Three of these pieces fix a moving deck to its hydraulic legs, two legs to each. The datum is midway between the two joint pins, with x pointing out from the deck's middle.

- Two joint brackets bolt to the underside. Their pins stand at (0, ±70) and their M12 screws at (30.5, ±25.4). Their feet have a 20 mm radius round the pin and 14 mm round the screw.
- Each pin's 18 mm shank ends 4 mm beyond the foot. A 15.5 mm long M12 end follows. The screws reach 15 mm beyond the foot.
- Tubes of the deck's steel frame lie on the other side, so no nut can be fitted there.
- Each leg pushes with up to 13.7 kN, of which 11.5 kN acts sideways.
- One of the three also takes an M5 earth screw.
- 180 a year.

The pins set the thickness: 4 mm of shank and 15.5 mm of threaded end need 19.5 mm, so the plate is 20 mm. All four M12 holes are tapped in the plate itself, because the frame covers its back.

Each pin hole starts with an 18 mm recess, 4 mm deep. It takes the leg's side load on the plain shank: 11.5 kN / (18 × 4) = 160 MPa, before counting friction under the bracket. Without it, the M12 thread would carry that load.

The outline is 88 × 200 mm with 10 mm corners. It leaves 10 to 12 mm round the brackets' feet.

S235 plate welds well to the frame. The laser cuts the outline; holes, recesses and threads follow on the mill, where their spacing is held. All three plates get the blind M5 earth hole, so there is only one part to stock.

The part in build123d (millimetres):

```python
"""Upper anchor, drawn upside down: z = 0 lies against the deck's frame, and the brackets' feet stand on z = 20."""

import math
from build123d import *

SIDES = (1, -1)
RAIL = (50, 40, 3, 4)
BASE_Z = 100
BASE_TOP = BASE_Z + RAIL[1]
CENTRE_Y = 225
LOWER_R, LOWER_HALF, LOWER_ANGLES = 530, 65, (30, 150, 270)
UPPER_R, UPPER_HALF, UPPER_ANGLES = 565, 70, (330, 90, 210)
ANCHOR_T, ANCHOR_L, ANCHOR_IN, ANCHOR_OUT = 20, 200, 32, 56
DECK_Z = 550
BUSH_ID = 18
CLEVIS_FOOT = 42
CLEVIS_TAIL = 54
PIN_THREAD = 12
PIN_PILOT = 4


def pair(radius, angle, z):
    """The frame of one pair of joints: x points away from the middle."""
    return Pos(0, CENTRE_Y, z) * Rot(0, 0, angle) * Pos(radius, 0, 0)


LOWER_Z, UPPER_Z = BASE_TOP + ANCHOR_T + CLEVIS_FOOT, DECK_Z - ANCHOR_T - CLEVIS_FOOT
LOWER = [(pair(LOWER_R, a, LOWER_Z) * Pos(0, s * LOWER_HALF)).position for a in LOWER_ANGLES for s in (-1, 1)]
UPPER = [(pair(UPPER_R, a + s * 60, UPPER_Z) * Pos(0, -s * UPPER_HALF)).position for a in LOWER_ANGLES for s in (-1, 1)]
ACROSS = [(b - a).cross(Vector(0, 0, 1)).normalized() for a, b in zip(LOWER, UPPER)]
JOINTS = [Plane(p, x, (0, 0, way)).location for points, way in ((LOWER, 1), (UPPER, -1)) for p, x in zip(points, ACROSS)]  # y toward the leg


def anchor_holes(frame, joint):
    """King pin and tail screw of a clevis, as (x, y) on its anchor."""
    spots = [(frame.inverse() * joint * Pos(0, y)).position for y in (0, -CLEVIS_TAIL)]
    return [[(p.X, s * p.Y) for s in SIDES] for p in spots]


UPPER_HOLES = anchor_holes(pair(UPPER_R, UPPER_ANGLES[0], 0), JOINTS[6])


def turned(profile):
    """A piece revolved about z from its (radius, z) outline."""
    with BuildPart() as part:
        with BuildSketch(Plane.XZ):
            Polygon(*profile, align=None)
        revolve(axis=Axis.Z)
    return part.part


def tapped(d, drill, length, depth):
    """The room of a blind tapped hole, from z = 0 down."""
    return turned([(0, 0), (d / 2, 0), (d / 2, -length), (drill / 2, -length), (drill / 2, -depth), (0, -depth - drill / 2 / math.tan(math.radians(59)))])


DECK_EARTH = (-20, 0)
EARTH_THREAD = (12, 16)
holes = UPPER_HOLES
earth = [DECK_EARTH]

with BuildPart() as part:
    with BuildSketch():
        with Locations(((ANCHOR_OUT - ANCHOR_IN) / 2, 0)):
            RectangleRounded(ANCHOR_IN + ANCHOR_OUT, ANCHOR_L, 10)
    extrude(amount=ANCHOR_T)
    with Locations(*[(x, y, ANCHOR_T) for x, y in holes[0]]):
        CounterBoreHole(PIN_THREAD / 2, BUSH_ID / 2, PIN_PILOT)
    with Locations(*holes[1]):
        Hole(PIN_THREAD / 2)
    for x, y in earth:
        with Locations((x, y, ANCHOR_T)):
            add(tapped(5, 4.2, *EARTH_THREAD), mode=Mode.SUBTRACT)

result = part.part
```
